Each end of a stacker's two lift chains needs an adjustable end fitting, so the yearly need is 800.

Measured from the top of the plate that it pulls on:
- The plate is 20 mm thick with a 17.5 mm hole. M16 nuts, 14.8 mm high, fit above and below.
- The chain's end pin starts 67 mm above the plate and must be able to come at least 20 mm closer as the chain wears.
- Chain: pitch 19.05 mm, plates 18 mm high, end link 10 mm wide. The connecting pin is 7.94 mm thick and grips 28 mm between its head and its clip.
- The next link must be free to move.
- Load: 7.6 kN in normal use, and 15.2 kN if the other chain goes slack.
- Indoor use, with some chain oil.

One turned piece of 42CrMo4 combines a threaded stud with a forked head, so there is no weld in the load path. The M16 stud sees 15.2 kN / 157 mm² = 97 MPa with one chain carrying everything.

The head is 28 mm across to suit the pin's grip. A 10.5 mm slot takes the end link with 0.5 mm of play, and an 8 mm hole is reamed for the pin. Beside that hole about 190 mm² remains, or 80 MPa. The slot goes 13 mm below the pin, which clears the link's 9 mm end radius. The head ends 9 mm above the pin, less than half a pitch, so the next link stays free.

The stud is 85 mm long and threaded for 81 mm. With the head's shoulder set 40 mm above the plate, the upper nut leaves 21 mm of take-up, and the lower nut is still fully engaged.

The model, in CadQuery:

```python
"""Chain anchor. Its origin is on the head's shoulder, which starts 40 mm above the top of the plate; the chain pulls toward +z."""

import cadquery as cq

ANCHOR_HEAD, ANCHOR_STUD, ANCHOR_SLOT, ANCHOR_EYE, ANCHOR_PIN_Z = (28, 36), 85, (10.5, 22), 8, 27  # the head ends within half a pitch of the pin


def half_section(points):
    """The sketch of a turned piece from its (diameter, z) corners."""
    return cq.Workplane("XZ").polyline([(d / 2, z) for d, z in points]).close()


head, height = ANCHOR_HEAD
anchor = half_section(
    [
        (0, -ANCHOR_STUD),
        (13, -ANCHOR_STUD),
        (16, 1.5 - ANCHOR_STUD),
        (16, 0),
        (head, 0),
        (head, height - 1),
        (head - 2, height),
        (0, height),
    ]
).revolve(360, (0, 0, 0), (0, 1, 0))

slot = cq.Workplane("XY", origin=(0, 0, height - ANCHOR_SLOT[1])).box(
    2 * head, ANCHOR_SLOT[0], ANCHOR_SLOT[1], centered=(True, True, False)
)
eye = cq.Workplane("XZ", origin=(0, 0, ANCHOR_PIN_Z)).circle(ANCHOR_EYE / 2).extrude(head, both=True)

result = anchor.cut(slot).cut(eye)
```
